A tool chest's lid is held shut by a cam that turns on the front rail. We need the keeper on the lid that the cam catches.

Datum: the lock's axis at the chest's front face; x right, y back, z up.
- Cam, locked: 16 high, centred on z 0, from y 16.2 to 18.2, reaching x 35. Open, it points up, 8 each side of the axis.
- Lock body and nut: within 13 of the axis.
- Crank rod: 4 mm, parallel to y, ending at x 9, z 0 when locked.
- Lid underside: z 66.9.
- Front rail: its top edge reaches back to y 9 at z 25.5.
- Lid hinge: y 272, z 25.5.

Forcing the lid puts 110 N on the keeper. It must miss the rail as the lid swings. Garage damp; 10,000 a year.

The keeper is a C-shaped strip of 1.5 mm DC01, 18 mm wide, with two bends. Its top flange is spot welded under the lid, its leg hangs in front of the cam, and its foot passes 1 mm below it.

It stands from x 15 to 33. That clears the lock's nut and the rod, and the cam's tip still laps its whole width.

The swing sets the leg's place. The foot's lower front corner is 261 mm from the hinge, so it moves forward as it rises and passes the rail's height at y 11. With the leg's front at y 13.5 it misses the rail by 2 mm, and the leg's rear face stays 1.2 mm clear of the cam.

The cam bears at most 3.95 mm from the middle of the leg's thickness: 110 x 3.95 = 435 Nmm on a modulus of 6.75 mm³, or 64 MPa, and the pull adds 4 MPa. The top flange bends more. With its weld in the middle of the flat, at y 23.35, and the cam bearing on its front edge, at y 16.2, the lever is 7.15 mm: 787 Nmm, or 117 MPa. DC01 can yield from 140 MPa, so the keeper holds. It is powder coated with the lid.

CAD program (CadQuery, mm):

```python
"""Striker. Hangs from the lid; the tip of the lock's cam swings down over its foot.

The origin is the middle of the chest's lower front edge, 277.5 below the lock's axis.
"""

import cadquery as cq

THIN = 0.6
MID = 1.5
CHEST_H = 345
RIM = 9
CHEST_LOCK = 277.5
LOCK_L = 16
CAM_L = 35
CAM_W = 16
CAM_SEAT = LOCK_L + 0.2

top, foot, leg, toe = CHEST_H - THIN, CHEST_LOCK - CAM_W / 2 - 1 - MID, RIM + 4.5, CAM_SEAT + 14
bend = 2 * MID

# Sheet folded to an inside radius of MID.
result = (
    cq.Workplane("YZ", origin=(CAM_L - 20, 0, 0))
    .moveTo(toe, top)
    .lineTo(leg + bend, top)
    .tangentArcPoint((-bend, -bend))
    .lineTo(leg, foot + bend)
    .tangentArcPoint((bend, -bend))
    .lineTo(toe, foot)
    .lineTo(toe, foot + MID)
    .lineTo(leg + bend, foot + MID)
    .tangentArcPoint((-MID, MID))
    .lineTo(leg + MID, top - bend)
    .tangentArcPoint((MID, MID))
    .lineTo(toe, top - MID)
    .close()
    .extrude(18)
)
```
